The base carries a portable water chiller, 35 kg when full. Measure x from the centreline, y from the rear panel's face, z from the ground.

- Four M5 feet, 12 high: x ±125, y 40 and 510.
- Compressor, 6.5 kg: three M6 bolts with 18 mm washers, radius 65 about (60, 209), at 30, 150 and 270°.
- Tank, 12 kg full: four 4.2 mm screws, radius 90 about (0, 375), from 45° every 90°.
- Pump, M4: x −86 and −24, y 180 and 204.
- Condenser, M4: x −80.2 and 99, y 50 and 106.
- End panels, M4 from below: x −115, 0, 115, y 11 and 539. Their side returns fill the first 20 mm at each end.
- Cover, inner faces at x ±143.8: M4 at y 152 and 398, z 21.
- Capacitor, M8: (108, 480).
- M4 earth studs: (130, 26), (130, 54), (108, 144).

Indoors, some spilt water. 3,000 a year.

Almost everything bolts to one flat plane, so this is a sheet tray: 1.21 mm steel, turret punched, bent and powder coated. At 3,000 a year a pressing die is hard to justify. The two side flanges stop 21 mm short of each end to clear the panels' returns.

Flat sheet this thin would sag under tank and compressor. Six ribs, 4.8 mm deep, run across the floor toward the flanges. They raise the second moment of a 50 mm strip from 7 to about 250 mm⁴. Two of them carry the tank: 59 N each over 287 mm gives 2,100 N·mm, or about 33 MPa. They point downward, so the deck stays flat, and end 7.2 mm above the ground.

The ribs beside the compressor keep their edges 11 mm from the bolts' centres, so the 18 mm washers lie flat. Screws for feet, panels and cover go into extruded, tapped collars 2.4 mm deep, which saves loose nuts.

CAD program (CadQuery, mm):

```python
"""Base. Ribs, pressed downward, carry compressor and tank to the side flanges."""

from math import cos, radians, sin
import cadquery as cq

WIDTH = 290
LENGTH = 550
T = 1.21  # all sheet steel; the inside radius of bends is the same
FLANGE = 20
COLLAR = 1.2
COATS = 0.2  # room for the powder on two faces
FOOT_H = 12
DECK = FOOT_H + T
INNER = WIDTH / 2 - T - COATS
FEET = [(x, y) for x in (-125, 125) for y in (40, LENGTH - 40)]
SCREW_IN = 11
SILL_YS, SILL_Z = (152, LENGTH - 152), 21  # cover screws in the base
PANEL_XS = (-115, 0, 115)  # screws from below, so that the panels come off with fans and electrics
RIB_L, RIB_W, RIB_R, RIB_H, RIB_OFF = 252, 10, 3, 4.8, 21  # the flat of a rib in the base, and its distance from the compressor's bolts
TANK_Y = 375
TANK_PCR = 90
PUMP_X = -55
PUMP_Y = 220
FRAME_X = 89
FRAME_SCREW_YS, FRAME_SCREW_IN = (50, 106), 10
COMPRESSOR_AT = (60, 209)
MOUNT_PCR = 65
CAPACITOR_AT = (108, 480)
EARTH_ATS = [(130, 26), (108, 144), (130, 54)]


def grid(dx, dy, x=0, y=0):
    return [(x + i * dx / 2, y + j * dy / 2) for i in (-1, 1) for j in (-1, 1)]


def polar(r, angles, x=0, y=0):
    return [(x + r * cos(radians(a)), y + r * sin(radians(a))) for a in angles]


FRAME_XS = (-FRAME_X - T, FRAME_X)
FRAME_SCREWS = [(x + FRAME_SCREW_IN, y) for x in FRAME_XS for y in FRAME_SCREW_YS]
PANEL_SCREWS = [(x, y) for y in (SCREW_IN, LENGTH - SCREW_IN) for x in PANEL_XS]
PUMP_SCREWS = grid(62, 24, PUMP_X, PUMP_Y - 28)
MOUNTS = polar(MOUNT_PCR, (30, 150, 270), *COMPRESSOR_AT)
RIB_YS = sorted([y + s * RIB_OFF for _, y in MOUNTS[1:] for s in (-1, 1)] + [TANK_Y - 25, TANK_Y + 25])
TANK_BOSSES = polar(TANK_PCR, range(45, 360, 90), 0, TANK_Y)

UNDERSIDE = cq.Plane((0, 0, FOOT_H), (1, 0, 0), (0, 0, 1))


def rods(d, height, places, plane=UNDERSIDE):
    return cq.Workplane(plane).pushPoints(places).circle(d / 2).extrude(height)


def slab(w, h, z0, z1):
    return cq.Workplane("XY", origin=(0, LENGTH / 2, z0)).box(w, h, z1 - z0, centered=(True, True, False))


def collars(sheet, d, places, plane=UNDERSIDE):
    """Extruded and tapped holes; the plane lies on the sheet's outer face and looks into it."""
    sheet = sheet.union(rods(d + T, T + COLLAR, places, plane))
    return sheet.cut(rods(d, T + COLLAR, places, plane))


def blank_base():
    length = LENGTH - 2 * FLANGE - 2
    outside = slab(2 * INNER, length, FOOT_H, FOOT_H + FLANGE).edges("|Y and <Z").fillet(2 * T)
    inside = slab(2 * (INNER - T), length, DECK, DECK + FLANGE).edges("|Y and <Z").fillet(T)
    base = outside.cut(inside).union(slab(2 * INNER - 10, LENGTH - 6, FOOT_H, DECK))
    for s in (-1, 1):
        side = cq.Plane((s * INNER, 0, SILL_Z), (0, 1, 0), (-s, 0, 0))
        base = collars(base, 4, [(y, 0) for y in SILL_YS], side)
    base = collars(base, 5, FEET)
    base = collars(base, 4, PANEL_SCREWS)
    return (
        base.cut(rods(4.5, T, FRAME_SCREWS + PUMP_SCREWS + TANK_BOSSES))
        .cut(rods(6.6, T, MOUNTS))
        .cut(rods(4, T, EARTH_ATS))
        .cut(rods(8.5, T, [CAPACITOR_AT]))
    )


rib_outline = cq.Sketch().rect(RIB_L + 2 * RIB_H, RIB_W + 2 * RIB_H).vertices().fillet(RIB_R + RIB_H)
rib = cq.Workplane("XY").placeSketch(rib_outline).extrude(-RIB_H, taper=45)

base = blank_base()
for y in RIB_YS:
    base = base.union(rib.translate((0, y, FOOT_H)))
for y in RIB_YS:
    base = base.cut(rib.translate((0, y, DECK)))

result = base
```
